For transport, the printer's mains cord (6.5 mm thick) has to be stowed on the machine. Two identical pieces, one 315 mm above the other, will carry its turns. That makes 400 a year.

Each piece sits on the outer face of an upright post, 40 mm wide, with an open slot of 8.2 mm down its middle. Two M8 × 60 button-head screws already pass through the post here to hold a cross beam, and your piece goes under their heads. Datum: midway between the screws; x sideways, z up. The screws are at x = 0, z = ±15. They pass 40 mm of post and need at least 12 mm of thread in the beam.

To the side of the post, at positive x, there is free space. Turns must go on easily by hand and stay on during a drive. Allow for a 100 N jerk at the outer end, square to the post's face.

This piece has two jobs, as a washer and as a hook, and one flat plate does both. The washer part is 36 × 56 mm with two 9 mm holes. It bridges the post's slot, where the 14 mm screw heads would bear only on narrow strips.

The hook grows sideways from it. A neck 20 mm high takes the cord. Behind it the plate widens to barbs 72 mm over their tips. Their inner flanks slope, so a tight turn slides back toward the neck. The nose then tapers to 8 mm at x = 100, which makes it easy to lay turns on. All corners have 3 mm radii.

At 6 mm thickness the screws keep 60 - 40 - 6 = 14 mm of thread. A 100 N jerk at the nose bends the neck with 100 × 82 / (20 × 6² / 6) = 68 MPa, low for 6061-T6. The plate is laser-cut, tumbled and anodised, with no bends.

The model, in OpenSCAD:

```openscad
// Cable horn. A screw pad with a barbed horn, round which the mains cord is wound for transport.

$fn = 96;

CLEAR_8 = 9;
BEAM_H = 60;
BEAM_CELL = BEAM_H / 4;
HORN_T = 6;
HORN_L = 100;
FILLET_R = 3;

half = [[-18, 28], [18, 28], [18, 10], [30, 10], [61, 36], [68, 36], [71, 11], [HORN_L, 4]];

module round_corners(r) {
    offset(r = -r) offset(delta = r)
        offset(r = r) offset(delta = -r)
            children();
}

module outline() {
    difference() {
        round_corners(FILLET_R)
            polygon(concat(
                [for (p = half) [p[0], -p[1]]],
                [for (i = [len(half) - 1 : -1 : 0]) half[i]]
            ));
        for (z = [-BEAM_CELL, BEAM_CELL])
            translate([0, z]) circle(d = CLEAR_8);
    }
}

module horn() {
    rotate([90, 0, 0])
        linear_extrude(height = HORN_T, center = true)
            outline();
}

horn();
```
